Inside a trolley's side plate stands the sheet wall of its chain case, and on the far side of that wall turns an idler sprocket. Your part holds wall and idler at their distance from the plate.

From the plate's inner face, the near face of the wall is 55.6 mm away and the middle of the chain 71.4 mm. The plate is 6 mm thick with a 9 mm hole, and the wall has a 9 mm hole in line with it. The idler's bush is tapped M8 and has an 18 mm face against the wall. At the drive's current limit the chain presses on the idler with 580 N, square to this axis. Four to a trolley, 20 a year, used dry.

The distance is fixed, so the choice is the section. One M8 screw can run from the plate through to the idler's bush and clamp everything, which makes the post a plain tube sawn to 55.6 mm and tumbled.

I take 6061-T6 tube of 20 mm outside with a 5 mm wall. The 10 mm bore passes the screw freely, and the end covers the bush's 18 mm face, so the thin wall is squeezed flat between them.

At the plate the chain's force makes 580 x 71.4 = 41,400 N mm. On a section modulus of 736 mm³ that is 56 MPa. A screw tension of 15 kN presses the 236 mm² section with 64 MPa, so the joint stays shut.

The model, in OpenSCAD:

```openscad
// Case post.

$fn = 96;

THIN = 1.5;
B6004 = [20, 42, 12, 27];
TOOTH_T = 5.3;
SPROCKET_L = 20;
SIDE_W = 308;  // inner face of the side plate; sizes that end in _W run from the trolley's centre plane
SPIGOT_L = 5;
LIP_T = 3;
BEARING_GAP = 22;
SPACER_L = 10;
OUTER_BEARING_W = SIDE_W + SPIGOT_L - LIP_T - B6004[2];
INNER_BEARING_W = OUTER_BEARING_W - BEARING_GAP - B6004[2];
SPROCKET_W = INNER_BEARING_W - SPACER_L - SPROCKET_L;
CASE_STANDOFF = [7.1, 30];
CASE_POST = [20, 5];
CHAIN_W = SPROCKET_W + TOOTH_T / 2;
CASE_IN = CASE_STANDOFF[1] - THIN;
CASE_W = CHAIN_W + CASE_IN / 2;
eps = 0.01;

module round_stock(d, z0, z1) {
    translate([0, 0, z0])
        cylinder(d = d, h = z1 - z0);
}

module ring(bore, outside, high) {
    difference() {
        round_stock(outside, 0, high);
        round_stock(bore, -eps, high + eps);
    }
}

section = CASE_POST;
long = SIDE_W - CASE_W - THIN;

ring(section[0] - 2 * section[1], section[0], long);
```
